- A 200 g battery pack lies in a bay that is closed from below by a screwed door. This part keeps it from rattling while the robot drives over sills.
- Pack: 70 x 38 mm in plan. Its long upper edges are rounded at 9.4 mm, so the flat on top is only 19 mm wide.
- Gap between the pack's top and the bay's roof with the door shut: 2.1 mm.
- Roof: about 70 x 38 mm, with a small radius all round. Measured from the pack's middle, an opening for the battery lead starts at y = 17 mm and runs from x = -21 to -6 mm. Keep it free.
- The pack is changed from below, and the part must stay behind.
- Dry, and warm during charging.
- 50,000 a year.

The part has to fill a 2.1 mm gap with some spring left in it. Foam 3 mm thick is squeezed by 0.9 mm, or 30 per cent. A 2 mm sheet would not even touch the pack.

It measures 60 x 28 mm. That covers the whole 19 mm flat and runs a little way over the rounded edges, where the squeeze fades out. It also stays about 5 mm inside the roof's edges, clear of their radius, and ends at y = 14 mm, 3 mm short of the lead's opening.

The corners are rounded at 3 mm. The pad is glued to the roof, so it stays in place when the pack is changed. A plain outline in sheet foam needs only a steel-rule die, which is cheap at this volume.

The part in build123d (millimetres):

```python
"""Battery pad."""

from build123d import *

DRAFT = 0.6  # degrees, unless a call gives its own; the foam's sides are straight, with 0
PACK = (70, 38, 38)


def centred(size, spots=((0, 0),), r=0, grow=0):
    with BuildSketch() as sketch:
        with Locations(*spots):
            w, h = size[0] + 2 * grow, size[1] + 2 * grow
            RectangleRounded(w, h, r) if r else Rectangle(w, h)
    return sketch.sketch


def prism(sketch, z0, z1, draft=DRAFT):
    """Solids that have the sketch's size at z0 and narrow toward z1."""
    raised = [extrude(face, abs(z1 - z0), taper=draft, mode=Mode.PRIVATE).solid() for face in sketch.faces()]
    return [Pos(0, 0, z0) * (solid if z1 > z0 else solid.mirror(Plane.XY)) for solid in raised]


def pad(sketch, z0, z1, draft=DRAFT):
    add(prism(sketch, z0, z1, draft))


with BuildPart() as foam:
    pad(centred(PACK, r=3, grow=-5), 0, 3, 0)

result = foam.part
```
